On a steering drum 102 mm in diameter and 5.5 thick, a swaged rope stop lies in a notch 8.1 mm wide, filling it from 41.5 to 48.5 mm radius; this part shuts it in, and must come off with one tool when a rope is changed. The drum has an M4 thread at 36 mm radius in line with the notch, and is free underneath beyond 17.5 mm from the axis. The same part ends the fork's swing: it must meet a fixed block that spans 53 to 63 mm radius and 1.5 to 6.5 mm above the drum's lower face, with up to 730 N sideways, without rising above the drum. It works in mud; 80 are needed a year.

One L-shaped piece does both jobs. Its arm lies under the drum from 30 to 58 mm radius, 5 mm thick, with a 4.5 mm hole for the M4 screw at 36. Its jaw stands up through the notch from 48.6 mm radius, 0.1 clear of the rope stop, and ends flush with the drum at 5.5 mm.

The jaw reaches out to 58 mm, so it overlaps the fixed block by 4 mm in height. It is 8 mm wide in the 8.1 notch, whose sides help the screw against turning. At 730 N, acting 3.5 mm above the arm, the 9.4 x 8 mm jaw bends with about 25 MPa.

The L is laser-cut from 8 mm 304 plate, so the outline is finished in one cut. The jaw's width is the plate's thickness, and rolled plate can be a few tenths over 8 mm: it would then not enter the 8.1 notch. So the flat faces are ground to 8.0 mm at most; a few tenths less only add play. Only the screw hole is drilled, through the cut edge.

The part in CadQuery (millimetres):

```python
"""Rope keeper."""

import cadquery as cq

ROPE_R = 45
DRUM_T = 5.5
NIPPLE = (8, 7)
KEEPER_R, KEEPER_T, KEEPER_SCREW_R = (30, 58), 5, 36  # shuts a stop into its notch, and is the rear fork's stop finger
CLEAR = {2.5: 2.9, 3: 3.4, 4: 4.5, 5: 5.5, 6: 6.6}

NIPPLE_FLOOR = ROPE_R - NIPPLE[1] / 2

(heel, tip), jaw = KEEPER_R, NIPPLE_FLOOR + NIPPLE[1] + 0.1
result = (
    cq.Workplane("YZ")  # the arm lies under the drum, and the jaw stands in its notch
    .polyline([(heel, -KEEPER_T), (tip, -KEEPER_T), (tip, DRUM_T), (jaw, DRUM_T), (jaw, 0), (heel, 0)])
    .close()
    .extrude(NIPPLE[0] / 2, both=True)
    .faces("<Z")
    .workplane(origin=(0, KEEPER_SCREW_R, -KEEPER_T))
    .hole(CLEAR[4])
)
```
